The swinging camera housing of a pipe crawler is open on one side. This piece closes it and carries one of its two pivots, 60 a year. Measure x along the pivot axis from the housing's middle. The housing ends at x = 31 in a flat rim with a 60 mm bore and a 37 mm outer radius; in front the rim is squared off, 37 mm from the axis, with 12 mm corners. A fixed 10 mm pin enters along the axis, with a 10 x 19 x 5 bearing that must stay dry. A fixed gear on the pin ends at x = 25.9 and the motor's pinion, which runs round it, at x = 26.1; a 1 mm thrust washer, 13.5 mm across, needs the room beyond x = 35. A plate with camera and motor hangs from the inner side by four M3 screws at (8, ±22) and (−17, ±17), forward and up from the axis, and two 3 mm dowels at (−5, ±23). Outside is sewage at up to 1 bar, inside nitrogen at 0.5 bar; a hand may press with 100 N.

Only 8.9 mm lies between pinion and washer, and the cover uses 8.5 of it. From inside come the 5 mm bearing seat, then a thin lip, then a gland 2.1 mm deep that opens outward for a 10 x 1.5 O-ring. The O-ring thus stands between the water and the bearing, and the thrust washer keeps it in. The seat is bored to 19.03 mm and the bearing is set in with retaining compound, which spares its thin ring a press fit.

A 59.94 mm spigot centres the cover in the housing and carries a 57 x 1.5 O-ring. Outside it a 4 mm flange takes four countersunk M2.5 screws on a 67 mm circle. In air the nitrogen pushes with 0.05 MPa x 2,830 mm² = 141 N, or 35 N a screw.

The threads and dowel holes for the plate are blind, so they make no leak path. The cover is turned from 6061-T6 and anodised, with spigot and bearing seat in one chucking: the pivot must run true to the housing.

The part in build123d (millimetres):

```python
"""Shell cover. Its origin lies on its outer face, at x = 35 in the brief; here z points outward along the pivot axis, x forward and y up.
The carrier, which is the plate with camera and motor, stands on its inner face."""

import math
from build123d import *

PITCH = {1.6: 0.35, 2: 0.4, 2.5: 0.45, 3: 0.5, 4: 0.7, 5: 0.8, 6: 1, 8: 1.25, 12: 1.75}
CLEAR = {1.6: 1.8, 2: 2.4, 2.5: 2.9, 3: 3.4, 4: 4.5, 5: 5.5, 6: 6.6, 8: 8.4}  # clearance holes
GROOVE = {1.5: (2.1, 1.15), 2: (2.7, 1.55), 2.5: (3.3, 1.9)}  # width and depth for each O-ring cord
LEAD_IN, TIGHT = 0.5, 0.02  # chamfer at seats; how much a dowel's hole is under its dowel
SIDES = (-1, 1)  # below and above the axis


def swung(start, length, angle):
    return start[0] + length * math.cos(math.radians(angle)), start[1] + length * math.sin(math.radians(angle))


SHELL_R, SHELL_X, SHELL_END_T, SHELL_BORE, SHELL_WALL_X, SHELL_PCD = 37, 35, 4, 60, 26.5, 67
SWING_BEARING = (10, 19, 5)
CARRIER_SCREWS = [(y, s * z) for y, z in ((8, 22), (-17, 17)) for s in SIDES]
CARRIER_DOWELS = [(-5, s * 23) for s in SIDES]
WAYS = {"+Z": (0, 0, 0), "-Z": (180, 0, 0), "+X": (0, 90, 0), "-X": (0, -90, 0), "+Y": (-90, 0, 0), "-Y": (90, 0, 0)}


def at(x, y, z, way="+Z", turn=0):
    """A place whose z axis points along way."""
    return Pos(x, y, z) * Rot(*WAYS[way]) * Rot(0, 0, turn)


def circle(diameter, count, start=0):
    return [swung((0, 0), diameter / 2, start + 360 * k / count) for k in range(count)]


def turned(profile):
    """A body of revolution about Z from its corners (diameter, z)."""
    with BuildPart() as part:
        with BuildSketch(Plane.XZ):
            Polygon(*[(d / 2, z) for d, z in profile], align=None)
        revolve(axis=Axis.Z)
    return part.part


def sink(places, *profile):
    """Cuts a round hole with the corners (diameter, depth) into the face at each place."""
    tool = turned([(0, 0), *[(d, -depth) for d, depth in profile], (0, -profile[-1][1])])
    with Locations(*places):
        add(tool, mode=Mode.SUBTRACT)


def tapped(m, reach):
    """The corners of a blind thread for a screw that enters by reach: the tap and then the drill go further."""
    thread = round(reach + 1.5 * PITCH[m] + 0.05, 1)
    return [(m, 0), (m, thread), (m - PITCH[m], thread), (m - PITCH[m], round(thread + 1.6 * PITCH[m] + 0.05, 1))]


def tap(places, m, reach):
    sink(places, *tapped(m, reach))


def countersink(places, m, depth):
    sink(places, (2.24 * m, 0), (CLEAR[m], (2.24 * m - CLEAR[m]) / 2), (CLEAR[m], depth))


def seat(places, d, depth, *beyond):
    """A reamed or bored hole with its lead-in."""
    sink(places, (d + 2 * LEAD_IN, 0), (d, LEAD_IN), (d, depth), *beyond)


def dowel_hole(places, d, depth):
    pilot = round(d - 0.21, 1)
    seat(places, d, depth, (pilot, depth), (pilot, depth + 0.6))


SWING_SEAT_D = SWING_BEARING[1] + 0.03  # the thin rings are set in with medium retaining compound
SWING_SEAT = [(SWING_BEARING[1] + 2 * LEAD_IN, 0), (SWING_SEAT_D, LEAD_IN), (SWING_SEAT_D, SWING_BEARING[2]), (15, SWING_BEARING[2]), (15, SWING_BEARING[2] + 0.3),
              (10.2, SWING_BEARING[2] + 0.3), (10.2, SHELL_X - SHELL_WALL_X - GROOVE[1.5][0])]
SWING_GLAND = 12.6
SHELL_COVER_L, COVER_RING_Z = SHELL_X - SHELL_WALL_X, -SHELL_END_T - 2.2
SHELL_COVER = [(2 * SHELL_R - 1, 0), (2 * SHELL_R, -0.5), (2 * SHELL_R, -SHELL_END_T), (SHELL_BORE - 0.06, -SHELL_END_T), (SHELL_BORE - 0.06, COVER_RING_Z + 1.05),
               (SHELL_BORE - 2.3, COVER_RING_Z + 1.05), (SHELL_BORE - 2.3, COVER_RING_Z - 1.05), (SHELL_BORE - 0.06, COVER_RING_Z - 1.05),
               (SHELL_BORE - 0.06, 0.4 - SHELL_COVER_L), (SHELL_BORE - 0.8, -SHELL_COVER_L), *[(d, depth - SHELL_COVER_L) for d, depth in SWING_SEAT],
               (SWING_GLAND, -GROOVE[1.5][0]), (SWING_GLAND, 0)]

with BuildPart() as cover:
    add(turned(SHELL_COVER))
    countersink([at(x, y, 0) for x, y in circle(SHELL_PCD, 4, 45)], 2.5, SHELL_END_T)
    tap([at(x, y, -SHELL_COVER_L, "-Z") for x, y in CARRIER_SCREWS], 3, 5)
    dowel_hole([at(x, y, -SHELL_COVER_L, "-Z") for x, y in CARRIER_DOWELS], 3 - TIGHT, 5)

result = cover.part
```
